Screws are blown through a hose into the nozzle of our fastening robot. This part joins the two.

The nozzle has a flat face, square to the feed direction, which is 25 degrees from upright. From that face a hole 8.1 mm across goes 12.2 mm deep, and the way continues at 6.1 mm. An M3 screw in the nozzle bears sideways on whatever is in the hole, 8 mm below the face.

The hose is 8 mm outside. A bought push-in cartridge holds it: 8 mm long, 11.8 mm across, with brass barbs of 12.2 mm that grip their seat.

M3 x 8 screws with 5.6 mm heads come down shank first, at 1 bar, and must not catch at any joint. The pull on the hose is small, about 5 N from the air. Quantity: 200 a year.

Nothing may catch a screw head, so every step in the way has to widen downstream. The bore is 6 mm, 0.4 more than a head, and leads into the nozzle's 6.1. The hose's own bore must therefore be no larger than 6 mm. That alone is not enough: the hose has 0.2 mm of play in the part and can sit 0.1 mm off the axis, so a sharp upper edge on the 6 mm bore would stand 0.1 mm into the way and could catch a head. That edge therefore has a 0.3 mm chamfer, which opens it to 6.6 mm and still leaves the hose a step 0.8 mm wide to stop on.

The part is turned and bored from stainless 303 in one chucking, which keeps all its diameters on one axis. The steel stays smooth without plating in the bore.

The lower spigot is 8 mm across and 12 mm long. The hole is 12.2 deep, so the shoulder seats on the nozzle's face and not the spigot's end. Its 1 mm wall takes the side screw only if that is tightened lightly, to 0.1 N m, and kept from working loose with thread locker. The screw then presses with 0.1 / (0.2 x 0.003) = 170 N. If 8 mm of the spigot's length shares this, the wall bends at about 140 MPa, and 303 yields at some 200. Friction on both sides holds about 50 N, against the hose's 5 N. At an M3 screw's usual 1 N m all this is ten times as much, and the wall would be dented into the screws' way.

The body above is 14 mm across and 14 mm long. From the top, a 12.05 mm seat, 8 mm deep, takes the cartridge, whose barbs are 0.15 mm larger and are pressed in tight. This leaves a wall of almost 1 mm. An 8.2 mm bore continues to 12 mm deep, where the hose stops on the step. A 0.4 mm lead-in starts the cartridge.

The part in OpenSCAD (millimetres):

```openscad
// Feed tube.

$fn = 96;

LEAD_IN = 0.4;
SLIP = 0.05;
HOSE_WAY = 8.2;
COLLET_D = 12;
COLLET_LENGTH = 8;
WING_LENGTH = 41;
FEED_TUBE_D = 14;
FEED_SPIGOT = 8;
FEED_TUBE_Z = [29, 55];
HOSE_SOCKET = 12;
FEED_BORE = 6;
FEED_CHAMFER = 0.3;

low = FEED_TUBE_Z[0] - WING_LENGTH;
high = FEED_TUBE_Z[1] - WING_LENGTH;

module tube() {
    seat_r = (COLLET_D + SLIP) / 2;
    seat_z = high - COLLET_LENGTH;
    socket_z = high - HOSE_SOCKET;

    rotate_extrude()
        polygon([
            // spigot
            [FEED_BORE / 2, low],
            [FEED_SPIGOT / 2 - FEED_CHAMFER, low],
            [FEED_SPIGOT / 2, low + FEED_CHAMFER],
            [FEED_SPIGOT / 2, 0],
            // tube
            [FEED_TUBE_D / 2, 0],
            [FEED_TUBE_D / 2, high - FEED_CHAMFER],
            [FEED_TUBE_D / 2 - FEED_CHAMFER, high],
            // collet seat
            [seat_r + LEAD_IN, high],
            [seat_r, high - LEAD_IN],
            [seat_r, seat_z],
            // hose socket
            [HOSE_WAY / 2, seat_z],
            [HOSE_WAY / 2, socket_z],
            // so that no head catches under a hose off the axis
            [FEED_BORE / 2 + FEED_CHAMFER, socket_z],
            [FEED_BORE / 2, socket_z - FEED_CHAMFER]
        ]);
}

tube();
```
